Posed by hand, this link carries a toy robot's right forearm and shields the shoulder from above. From the shoulder axis, with x measured out from the robot's centre, the body's 37 mm barrel ends at x = 40 mm and offers a split 7 mm peg with barbs seating at x = 56 mm, a bush of 12.36 mm bore and 17.4 mm outside from x = 40 to 48.5 mm for a greased 10 x 1.5 mm O-ring, and a stop lug 16° wide at radius 8 to 12 mm, 120° up from forward, reaching x = 48 mm; the arm rests 53° below forward and rises 70°. The elbow axis is 29 mm away, where the forearm's 12.5 mm spigot and second O-ring turn between cheeks at x = 46.7 and 57 mm, through 70° down and 20° up from the forearm's rest at 20° above forward (with the arm at rest, the forearm's wheel strut meets the tyre about 4° down; the rest of the way down needs the arm raised), with a 22° stop lug, in line with the forearm, 4.85 mm deep and reaching radius 7.95 mm; lifting by the claw puts 15 N at 95 mm from the shoulder, and 100,000 are made yearly.

Both joints lie along x, so one ABS moulding drawn along the shoulder axis can form guard, link and both bearings.

At the shoulder a 12.16 mm sleeve turns in the bush. Its end steps down to 10 mm for 2.1 mm, which seats the O-ring and squeezes it by 21%. The peg's barbs catch in a recess on the outside. At the elbow a ring just under 17 mm across and 10 mm wide has a plain 12.5 mm bore for spigot and O-ring.

Notches in hub and ring receive the stop lugs. The claw load gives 15 × 95 / 10 = 142 N at the shoulder lug, on a hub face of about 1.9 by 3.9 mm: 19 MPa, half of what ABS yields at.

The link is cored from inside. Its two side walls, about 2 by 6.7 mm and 13 mm apart, carry 15 × 84 / 13 = 97 N each, or 7 MPa. The guard is a thin dome, open below where the link leaves it.

The part in build123d (millimetres):

```python
"""Right upper arm, about the shoulder axis: x forward, y up, and z out from the robot's centre, which is the brief's x."""

import functools
import math
from build123d import *

CUT, CLIP = Mode.SUBTRACT, Mode.INTERSECT
WALL = 1.5
DRAFT = 1.0
LEAST_DRAFT = 0.6
PLAY = 0.15
RUNNING = 0.3
GLAND_L = 2.1
ARM_RING_D = 10
SHOULDER_GLAND, ELBOW_GLAND = 1.18, 1.25  # a squeeze of 21 and 17%: about 60 and 35 mN m
UPPER_ARM, UPPER_ARM_ANGLE, FOREARM_ANGLE = 29, -53, 20
SHOULDER_RANGE = (0, 70)  # a lug stops the arm short of the tyre and of the antenna
ELBOW_RANGE = (-70, 20)
BARREL_X = 40
SHOULDER_PEG_D, SHOULDER_SEAT_X = 7, 56
SHOULDER_BORE = ARM_RING_D + 2 * SHOULDER_GLAND
SHOULDER_LUG_AT, SHOULDER_LUG_ARC, SHOULDER_LUG_X = 120, 8, 48
GUARD = [(23, 35.2), (22.4, 45, 14), (17, 52.6, 10), (11, 55.2)]  # radius, z
GUARD_ARC, GUARD_STEP, ARM_BOSS_X = (-12, 206), 0.8, 62.3
FOREARM_X = 57
ELBOW_R = 8
RING_W = 10
ELBOW_D = ARM_RING_D + 2 * ELBOW_GLAND
LUG_H = 5
LUG_ARC = 11


def polar(r, angle, centre=(0, 0)):
    return centre[0] + r * math.cos(math.radians(angle)), centre[1] + r * math.sin(math.radians(angle))


def rect(x0, x1, y0, y1, r=0):
    return [(x0, y0, r), (x1, y0, r), (x1, y1, r), (x0, y1, r)]


def outline(corners, grow=0):
    """The face within corners (x, y) or (x, y, radius), grown all round."""
    points = [Vector(c[:2]) for c in corners]
    if sum(a.cross(b).Z for a, b in zip(points, points[1:] + points[:1])) < 0:
        return outline(corners[::-1], grow)
    moved = []
    for before, here, after, corner in zip(points[-1:] + points, points, points[1:] + points[:1], corners):
        a, b = (here - before).normalized(), (after - here).normalized()
        radius = corner[2] if len(corner) > 2 else 0
        moved.append((here + Vector(a.Y + b.Y, -a.X - b.X) * (grow / (1 + a.dot(b))), radius and max(radius + grow * math.copysign(1, a.cross(b).Z), 0.4)))
    with BuildSketch() as sketch:
        Polygon(*[point for point, _ in moved], align=None)
        for point, radius in moved:
            if radius:
                fillet(sketch.vertices().sort_by_distance(point)[0], radius)
    return sketch.face()


def drafted(corners, a, b, draft=DRAFT, grow=0, edge=0):
    """An outline at height a, extruded to b and narrowing on the way; the far edge may be rounded."""
    solid = Solid.extrude(outline(corners, grow), (0, 0, b - a))
    if draft:
        solid = solid.draft([f for f in solid.faces() if abs(f.normal_at().Z) < 0.5], Plane.XY, math.copysign(1, b - a) * draft)
    if edge:
        solid = solid.fillet(edge, solid.faces().sort_by(Axis.Z)[-1 if b > a else 0].edges())
    return Pos(0, 0, a) * solid


def prism(corners, a, b, plane=Plane.XY, mode=Mode.ADD, **how):
    add(plane.location * drafted(corners, a, b, **how), mode=mode)


def revolved(corners, arc=(0, 360), grow=0):
    """A section (radius, height) turned about z."""
    return Rot(0, 0, arc[0]) * Solid.revolve(Plane.XZ.location * outline(corners, grow), arc[1] - arc[0], Axis.Z)


def turned(corners, plane=Plane.XY, mode=Mode.ADD, **how):
    add(plane.location * revolved(corners, **how), mode=mode)


def peg(d, a, b, at=(0, 0), plane=Plane.XY, mode=Mode.ADD, draft=DRAFT, lead=0):
    """A round boss or hole, d across at height a and narrowing toward b, where it may have a lead-in."""
    tip, back = d / 2 - abs(b - a) * math.tan(math.radians(draft)), math.copysign(lead, b - a)
    end = [(tip, b - back), (tip - lead, b)] if lead else [(tip, b)]
    add(plane.location * Pos(*at) * revolved([(0, a), (d / 2, a), *end, (0, b)]), mode=mode)


def socket_hole(d, a, b, at=(0, 0), plane=Plane.XY, lead=0.3, draft=0):
    """A hole from height a to b, where it is d across, with a lead-in at its mouth."""
    back, mouth = math.copysign(lead, b - a), d / 2 + abs(b - a) * math.tan(math.radians(draft))
    add(plane.location * Pos(*at) * revolved([(0, a - back), (mouth + 2 * lead, a - back), (mouth, a + back), (d / 2, b), (0, b)]), mode=CUT)


def guard_form(wall=0):
    """The shoulder guard's dome as a solid; with wall, what lies that far under its skin."""
    (rim, base), flank, crown, (eye, top) = GUARD
    past = 3 * (wall != 0)
    return revolved([(0, base - past), (rim - wall + past * 0.06, base - past), (flank[0] - wall, flank[1] - wall / 4, flank[2] - wall),
                     (crown[0] - wall * 0.6, crown[1] - wall * 0.9, crown[2] - wall), (eye - 1, top - wall), (0, top - wall)])


def guard_gap(top, mode):
    """The sector below, where the guard is open for the link."""
    gap = [(0, 0), polar(70, GUARD_ARC[1]), polar(90, sum(GUARD_ARC) / 2 + 180), polar(70, GUARD_ARC[0])]
    prism(gap, GUARD[0][1] - 1, top, mode=mode, draft=3, grow=1)
    prism(gap, GUARD[0][1] - 1, GUARD[0][1] + 4.5, mode=mode, draft=35, grow=4.4)


LINK = Plane.XY.rotated((0, 0, UPPER_ARM_ANGLE))
RING = (FOREARM_X - PLAY - RING_W, FOREARM_X - PLAY)
WAIST = RING[1] - 2.8  # where link, hub and ring are widest


def elbow_notch(mode):
    """The sector of the ring in which the forearm's stop lug runs."""
    arc = FOREARM_ANGLE + ELBOW_RANGE[0] - LUG_ARC, FOREARM_ANGLE + ELBOW_RANGE[1] + LUG_ARC
    turned([(5, RING[1] - LUG_H), (9.4, RING[1] - LUG_H), (10, FOREARM_X), (5, FOREARM_X)], Plane(polar(UPPER_ARM, UPPER_ARM_ANGLE)), mode, arc=arc)


@functools.cache
def make_right_upper_arm():
    hub_foot, elbow, floor = BARREL_X + PLAY, Plane(polar(UPPER_ARM, UPPER_ARM_ANGLE)), SHOULDER_SEAT_X - PLAY
    link = [(0, -9.6), (15, -7.4), (UPPER_ARM - 2, -7), (UPPER_ARM - 2, 7), (15, 7.4), (0, 9.6)]
    with BuildPart() as panel:
        add(guard_form(-0.5))
        add(guard_form(GUARD_STEP), mode=CUT)
        prism([(-30, 49.5), (5, 49, 10), (16, 48, 6), (20.6, 41, 1), (30, 40.5), (30, 60), (-30, 60)], -30, 30, Plane((0, 0, 0), polar(1, 97), polar(1, 7)), CLIP, draft=0)
    with BuildPart() as arm:
        # Guard
        add(guard_form())
        add(panel.part, mode=CUT)
        add(guard_form(WALL + GUARD_STEP / 2), mode=CUT)
        guard_gap(60, CUT)
        # Link, elbow ring, hub and boss
        prism(link, WAIST, RING[0] + 0.2, LINK)
        prism(link, WAIST, RING[1] - 0.4, LINK, draft=45)
        turned([(0, RING[0]), (ELBOW_R + 0.1, RING[0]), (ELBOW_R + 0.3, WAIST), (ELBOW_R + 0.2, RING[1]), (0, RING[1])], elbow)
        turned([(0, hub_foot + 4), (10.9, hub_foot + 4), (11.1, WAIST), (11, 56.2, 0.5), (10, 56.2), (9.8, ARM_BOSS_X, 1), (7, ARM_BOSS_X, 0.5), (6.8, floor), (0, floor)])
        peg(13.5, ARM_BOSS_X, floor, mode=CUT)
        # Cored from the inside
        peg(18.2, hub_foot, floor - WALL, mode=CUT)
        prism([(12.5, -5.6), (UPPER_ARM - 9.6, -5.2), (UPPER_ARM - 9.6, 5.2), (12.5, 5.6)], RING[0] - 1, WAIST - 0.3, LINK, CUT)
        # Sleeve with the O-ring's seat, and the elbow's bore
        peg(SHOULDER_BORE - 0.2, hub_foot + GLAND_L, floor - 1, draft=-LEAST_DRAFT)
        peg(ARM_RING_D, hub_foot + GLAND_L, hub_foot, draft=0, lead=0.2)
        socket_hole(SHOULDER_PEG_D + RUNNING, hub_foot, SHOULDER_SEAT_X, lead=0.5, draft=LEAST_DRAFT)
        socket_hole(ELBOW_D, RING[1], RING[0], plane=elbow, lead=0.4, draft=LEAST_DRAFT)
        peg(ELBOW_D + 1, RING[0], RING[0] + 0.7, plane=elbow, mode=CUT, draft=40)
        elbow_notch(CUT)
        # The sector of the hub in which the body's stop lug runs
        arc = SHOULDER_LUG_AT - SHOULDER_RANGE[1] - SHOULDER_LUG_ARC, SHOULDER_LUG_AT - SHOULDER_RANGE[0] + SHOULDER_LUG_ARC
        turned(rect(8, 13, hub_foot, SHOULDER_LUG_X + RUNNING), mode=CUT, arc=arc)
    return arm.part


result = make_right_upper_arm()
```
